A fine screw moves the Y table of a probe positioner from beside it. This part is fixed to the table's side and takes the screw's push.

Heights are from the table's lower edge, distances out from its side face, and lengths back from the plane where the screw's tip bears.
- Tip: 8.5 mm out, 9.5 mm up, pushing parallel to the side. It bears on a hardened pad, 3 mm across and 2.5 mm long, which this part holds with its face in that plane.
- Table: M2.5 threads through a 5 mm wall, 3.3 mm up, 9 and 17 mm back.
- The table ends 14.5 mm up. The plate on top of it may stand out by up to 0.77 mm.
- A fixed bracket's foot lies 0.3 mm below the table's edge. At mid travel its upright stands 12.5 mm ahead of the tip plane, and the table moves 10 mm toward it.

The screw pushes with 8 to 23 N, and 200 N in a rough shove. Clean-room air. Yearly need: 400.

The push arrives 8.5 mm outside the table, so it tries to swing the block off its seat: 200 N × 8.5 mm = 1.7 N m. A foot that runs back to 20.5 mm behind the tip plane resists this. The block would pivot on the foot's rear end, 11.5 and 3.5 mm from the two screws. The front one then takes 1700 × 11.5 / (11.5² + 3.5²) = 135 N, which an M2.5 carries easily.

The lug is 5.5 mm thick. The pad's blind seat takes 2.5 mm and leaves 3 mm of steel behind it. At the end of travel the lug is still 2.5 mm from the fixed upright. The foot's underside clears the fixed foot by 0.8 mm.

The lug rises past the table's top, so its back is cut away by 0.8 mm there. Otherwise a plate that stands out would lift the block off its seat.

It is milled from C45 and blackened. A 2 mm radius joins lug and foot, and the foot's holes are drilled in a jig.

The model, in CadQuery:

```python
"""Push block. Origin: the middle of the thrust pad's face."""

import cadquery as cq

EDGE = 0.3
STAGE = 60
HALF = STAGE / 2
GAP = 0.5
TABLE_SIDE_Z = 3.3
SLIDE_H, SLIDE_FLANGE = 21, 6
TABLE_Z = SLIDE_FLANGE + GAP
SOLE_H = 7
SPACER_T = 3
HOUSING_H = 10
HOUSING_Z = SOLE_H + SPACER_T
X_LEVEL = HOUSING_Z + HOUSING_H
Y_LEVEL = X_LEVEL + SLIDE_H
TOP_LEVEL = Y_LEVEL + SLIDE_H
PAD_D, PAD_H = 3, 2.5
BRACKET_HOLE = 2.7
Y_SCREW_X, Y_SCREW_Z, Y_TIP = 38.5, 57, -5
PUSH_L, PUSH_T, PUSH_Z, PUSH_H, PUSH_R = 12, 5.5, 54.5, 11, 1.5
PUSH_FOOT_T, PUSH_FOOT_Z, PUSH_FOOT_END, PUSH_SCREW_YS = 4.5, 48, 15.5, (4, 12)
PUSH_RELIEF = 0.8  # the block seats on the Y table alone, wherever the top plate lies in the play of its screws
LUG_ROOT_R = 2

PUSH_SCREWS = [(y - Y_TIP, Y_LEVEL + TABLE_Z + TABLE_SIDE_Z - Y_SCREW_Z) for y in PUSH_SCREW_YS]

seat = HALF - Y_SCREW_X
foot_x = seat + PUSH_FOOT_T
foot_z = PUSH_FOOT_Z - Y_SCREW_Z
lug_z = PUSH_Z - Y_SCREW_Z

lug = (
    cq.Workplane("XZ")
    .polyline([
        (seat, foot_z),
        (foot_x, foot_z),
        (foot_x, lug_z),
        (seat + PUSH_L, lug_z),
        (seat + PUSH_L, lug_z + PUSH_H),
        (seat, lug_z + PUSH_H),
    ])
    .close()
    .extrude(-PUSH_T)
    .edges("|Y and >X")
    .fillet(PUSH_R)
    .edges(cq.selectors.NearestToPointSelector((foot_x, PUSH_T / 2, lug_z)))
    .fillet(LUG_ROOT_R)
)

# clears the top plate
relief = (
    cq.Workplane("XY")
    .box(PUSH_L, PUSH_T, PUSH_H, centered=False)
    .edges("|Y")
    .fillet(LUG_ROOT_R)
    .translate((seat + PUSH_RELIEF - PUSH_L, 0, TOP_LEVEL - LUG_ROOT_R - Y_SCREW_Z))
)

foot = (
    cq.Workplane("XY", origin=(seat, PUSH_T, foot_z))
    .box(PUSH_FOOT_T, PUSH_FOOT_END - Y_TIP - PUSH_T, PUSH_Z - PUSH_FOOT_Z, centered=False)
)

pad_hole = cq.Workplane("XZ").circle(PAD_D / 2).extrude(-PAD_H)
screw_holes = (
    cq.Workplane("YZ", origin=(seat, 0, 0))
    .pushPoints(PUSH_SCREWS)
    .circle(BRACKET_HOLE / 2)
    .extrude(PUSH_FOOT_T)
)

block = (
    lug.cut(relief)
    .faces("<Y")
    .edges()
    .chamfer(EDGE)
    .union(foot)
    .cut(pad_hole)
    .cut(screw_holes)
)

result = block
```
